- Carries a valve box on top of a robot's elbow.
- Datum: the plane of two saddles, x across, y rearward. Saddles at y = 30 and −120, each 104 x 26 mm, with M6 threads at x = ±38.
- Box: floor 170 mm wide, from y = −285 to 112, edges folded with a 4 mm outer radius; about 3.5 kg with contents. The same M6 screws hold it.
- Nuts 6.3 mm across, with their screw ends, stand 2 mm below the floor at (−16, 80), (56, 80), and at x = −25 and 43, each at y = −53 and −37.
- Below the saddles the rounded housing lies inside x = ±70 down to 30 mm.
- The arm starts and stops hard. People reach past the edges.
- 300 a year.

The box reaches more than 150 mm past the front saddle, so its floor needs a stiff seat. A flat 2 mm sheet 162 mm wide has a second moment of only 108 mm⁴. Folding down two sides to 27 mm raises it to about 19,000 mm⁴ for little weight.

The width follows the box: 170 less two 4 mm bends leaves 162 mm of flat floor. The sides hang at x = ±81, outside the housing, and partly screen the gap below the box.

Six 9 mm holes take the nuts and screw ends under the floor. With 2 mm of sheet the ends come just flush, so the box lies flat. Four 6.6 mm holes let the M6 screws clamp box and foot together.

Steel sheet, laser-cut and folded with a 2 mm inner radius, needs no special tool. Its edges are brushed round before coating.

CAD program (build123d, mm):

```python
"""Box foot. Z = 0 is the top of its floor, 2 above the plane of the saddles; the sides hang toward -Z."""

import math
from typing import NamedTuple
from build123d import *

PITCH = {3: 0.5, 4: 0.7, 5: 0.8, 6: 1, 8: 1.25, 10: 1.5}
CLEARANCE = {3: 3.4, 4: 4.5, 5: 5.5, 6: 6.6, 8: 9, 10: 11}
COUNTERBORE = {3: 6.5, 4: 8, 5: 10, 6: 11, 8: 15, 10: 18}
CAP = "ISO4762"


def level(z, way=1, x=0, y=0):
    """The plane square to Z that looks along way."""
    return Plane((x, y, z), (1, 0, 0), (0, 0, way))


def within(outer, inner):
    """The plane inner, given in outer's coordinates."""
    return Plane(outer.location * inner.location)


class Screws(NamedTuple):
    """A pattern of screws. The thread starts in plane, which looks at the heads; they bear at grip above it."""
    plane: Plane
    points: list
    d: int
    length: int
    grip: float
    kind: str = CAP

    def on(self, plane):
        return self._replace(plane=within(plane, self.plane))

    @property
    def tapped(self):
        return self.length - self.grip + 2 * PITCH[self.d]

    @property
    def drilled(self):
        return self.tapped + 2 * PITCH[self.d]


SADDLES = (30, -120)
SHEET = 2
BOX_FOOT_W = 162
BOX_FOOT_Y = (-275, 90)
BOX_FOOT_H = 27
BOX_SCREWS = Screws(level(-SHEET), [(x, y) for x in (-38, 38) for y in SADDLES], 6, 16, 2 * SHEET)
VALVES = [Plane((x, -45, SHEET), (0, 1, 0), (0, 0, 1)) for x in (-34, 34)]
VALVE_SCREWS = Screws(Plane.XY, [(-8, -9), (8, -9)], 3, 25, 21)
TERMINALS = level(SHEET, 1, 20, 80)
TERMINAL_SCREWS = Screws(Plane.XY, [(-36, 0), (36, 0)], 3, 10, 6)
FLOOR_SCREWS = [TERMINAL_SCREWS.on(TERMINALS), *[VALVE_SCREWS.on(v) for v in VALVES]]
TIP_HOLE_D = 9  # room in the box's foot for the nuts under its floor
TIP_HOLES = [tuple(s.plane.from_local_coords(p))[:2] for s in FLOOR_SCREWS for p in s.points]


def figure(points):
    """A sketch through (u, v) or (u, v, corner radius)."""
    with BuildSketch() as sketch:
        Polygon(*[p[:2] for p in points], align=None)
        for u, v, radius in [p for p in points if len(p) > 2]:
            fillet(sketch.vertices().sort_by_distance((u, v, 0))[0], radius)
    return sketch.sketch


def prism(plane, sketch, start, end, mode=Mode.ADD, taper=0):
    extrude(plane.offset(start) * sketch, amount=abs(end - start), dir=plane.z_dir * math.copysign(1, end - start), taper=taper, mode=mode)


def spin(plane, profile, mode=Mode.ADD, points=((0, 0),)):
    """Revolves (r, z) about the plane's normal, at each of the points."""
    solid = Solid.revolve((Plane.XZ * figure(profile)).face(), 360, Axis.Z)
    add([plane.location * Pos(*p) * solid for p in points], mode=mode)


def rod(plane, d, start, end, mode=Mode.ADD, points=((0, 0),), end_d=None):
    spin(plane, [(0, start), (d / 2, start), ((end_d or d) / 2, end), (0, end)], mode, points)


def clear(*patterns, sunk=0):
    """The clearance holes of each pattern, with counterbores that rise by sunk above the heads' seats."""
    for s in patterns:
        r, wide = CLEARANCE[s.d] / 2, COUNTERBORE[s.d] / 2
        top = [(r, s.grip), (wide, s.grip), (wide, s.grip + sunk), (0, s.grip + sunk)] if sunk else [(r, s.grip + 1), (0, s.grip + 1)]
        spin(s.plane, [(0, -1), (r, -1), *top], Mode.SUBTRACT, s.points)


def channel(width, height, t):
    """A bent U that stands on v = 0, as a section."""
    w, r = width / 2, t
    return figure([(-w, height), (-w, 0, r + t), (w, 0, r + t), (w, height), (w - t, height), (w - t, t, r), (t - w, t, r), (t - w, height)])


with BuildPart() as foot:
    prism(Plane((0, 0, 0), (1, 0, 0), (0, 1, 0)), channel(BOX_FOOT_W, BOX_FOOT_H, SHEET), *BOX_FOOT_Y)
    clear(BOX_SCREWS)
    rod(Plane.XY, TIP_HOLE_D, -SHEET, 0, Mode.SUBTRACT, TIP_HOLES)

result = foot.part
```
